- Datum: y = 0 at the front wall's outer face, running rearward; z = 0 at the desk.
- Job: the side of a desk bin, which carries a servo and one end of the lid's pivot.
- End walls: 3 mm thick, centred at y = 1.5 and 84.5 mm. Their tabs, 20 mm high, pass through at z = 45 and 105; keys outside hold this part on.
- Floor tab: 40 mm wide, centred at y = 43, z = 3 to 6.
- Lid: turns on a lug 6.5 x 3 mm at y = 81, z = 153.2. The lid clears a 7.8 mm radius there. Shut, it slopes down 10 degrees to the front on 2 mm cushions.
- Servo: case 22.8 x 12.2 mm, long side along y, centred at y = 59, z = 133, put in from outside. Two M2 screws, 27.8 mm apart. Stall torque 0.18 N m.
- Dry use; 1,000 a year.

A flat plate does all of this, so I cut it by laser from 3 mm MDF, without tooling.

It is 90 mm deep, 2 mm past each end wall, which keeps the slots closed at their outer edges. Slots are 3.15 mm wide and 0.3 mm longer than the tabs. The top slopes 10 degrees, parallel to the shut lid.

The ear has a 7 mm radius and an 8 mm hole, leaving 3 mm of sheet all round. The lug's diagonal is 7.2 mm, so it turns with 0.8 mm of play.

The servo's window is 0.5 mm longer and 0.5 mm higher than the case. Its 2.2 mm screw holes lie only 1.15 mm from the window, so the laser cuts them in the same run as the window: its char is only skin-deep, while a drill could break out that narrow strip. The stall torque alone puts 180 / 27.8 = 6.5 N on each screw.

The part in FreeCAD (millimetres):

```python
"""Left wall, drawn flat: x is the brief's y, y is the brief's z, and z = 0 is the outer face."""

import math
import FreeCAD as App
import Part
from FreeCAD import Vector

SHEET = 3  # measured for each batch of MDF (2.8 to 3.2): the slots' width follows it, and the laser's kerf offset stays as it is
SLOT_W = SHEET + 0.15
SLOT_PLAY = 0.3  # along a slot
INSIDE_D = 80
MARGIN = 2  # the side walls stand past the front and rear walls
FRONT_H = 135
SLOPE = 10  # of the side walls' tops and the shut lid
MIDDLE_Y = SHEET + INSIDE_D / 2
REAR_Y = INSIDE_D + 2 * SHEET  # the rear wall's outer face
FLOOR_Z = 3
FLOOR_TAB = 40
TAB_H = 20
TAB_LOW, TAB_HIGH = 45, 105
CUSHION_T = 2  # red EVA foam, adhesive on its underside only
EAR_R = 7
EAR_HOLE = 8


def wall_top(y):
    return FRONT_H + (y + MARGIN) * math.tan(math.radians(SLOPE))


PIVOT_Y = REAR_Y + MARGIN - EAR_R
PIVOT_Z = wall_top(PIVOT_Y) + (CUSHION_T + SHEET / 2) / math.cos(math.radians(SLOPE))
SERVO_Y, SERVO_Z = 59, 133  # middle of the case; its motor is at the front end, its shaft at the rear
SERVO_L = 22.8
SERVO_W = 12.2
SERVO_HOLES = 27.8
SERVO_WINDOW_PLAY = 0.5
SERVO_WALL_HOLE = 2.2


def row(count, pitch):
    return [(k - (count - 1) / 2) * pitch for k in range(count)]


def window(y, z, length, width):
    """A rectangular cutter through the sheet, centred on (y, z)."""
    return Part.makeBox(length, width, SHEET + 2, Vector(y - length / 2, z - width / 2, -1))


def hole(y, z, radius):
    """A round cutter through the sheet."""
    return Part.makeCylinder(radius, SHEET + 2, Vector(y, z, -1))


def side_wall():
    """What the side walls share: the sloping top, the ear and five slots."""
    back = REAR_Y + MARGIN
    # where the sloping top runs into the ear
    slope = math.radians(SLOPE)
    rise = CUSHION_T + SHEET / 2  # of the pivot, square to the sloping top
    ear_y = PIVOT_Y + rise * math.sin(slope) - math.sqrt(EAR_R**2 - rise**2) * math.cos(slope)

    front_bottom = Vector(-MARGIN, 0, 0)
    back_bottom = Vector(back, 0, 0)
    ear_back = Vector(back, PIVOT_Z, 0)
    ear_top = Vector(PIVOT_Y, PIVOT_Z + EAR_R, 0)
    ear_front = Vector(ear_y, wall_top(ear_y), 0)
    front_top = Vector(-MARGIN, FRONT_H, 0)
    outline = Part.Wire([
        Part.LineSegment(front_bottom, back_bottom).toShape(),
        Part.LineSegment(back_bottom, ear_back).toShape(),
        Part.Arc(ear_back, ear_top, ear_front).toShape(),
        Part.LineSegment(ear_front, front_top).toShape(),
        Part.LineSegment(front_top, front_bottom).toShape(),
    ])
    sheet = Part.Face(outline).extrude(Vector(0, 0, SHEET))

    cutters = [hole(PIVOT_Y, PIVOT_Z, EAR_HOLE / 2)]
    for z in (TAB_LOW, TAB_HIGH):
        for y in row(2, INSIDE_D + SHEET):
            cutters.append(window(MIDDLE_Y + y, z, SLOT_W, TAB_H + SLOT_PLAY))
    cutters.append(window(MIDDLE_Y, FLOOR_Z + SHEET / 2, FLOOR_TAB + SLOT_PLAY, SLOT_W))
    return sheet.cut(cutters)


wall = side_wall()
wall = wall.cut(window(SERVO_Y, SERVO_Z, SERVO_L + SERVO_WINDOW_PLAY, SERVO_W + SERVO_WINDOW_PLAY))
for y in row(2, SERVO_HOLES):
    wall = wall.cut(hole(SERVO_Y + y, SERVO_Z, SERVO_WALL_HOLE / 2))

result = wall
Part.show(result)
```
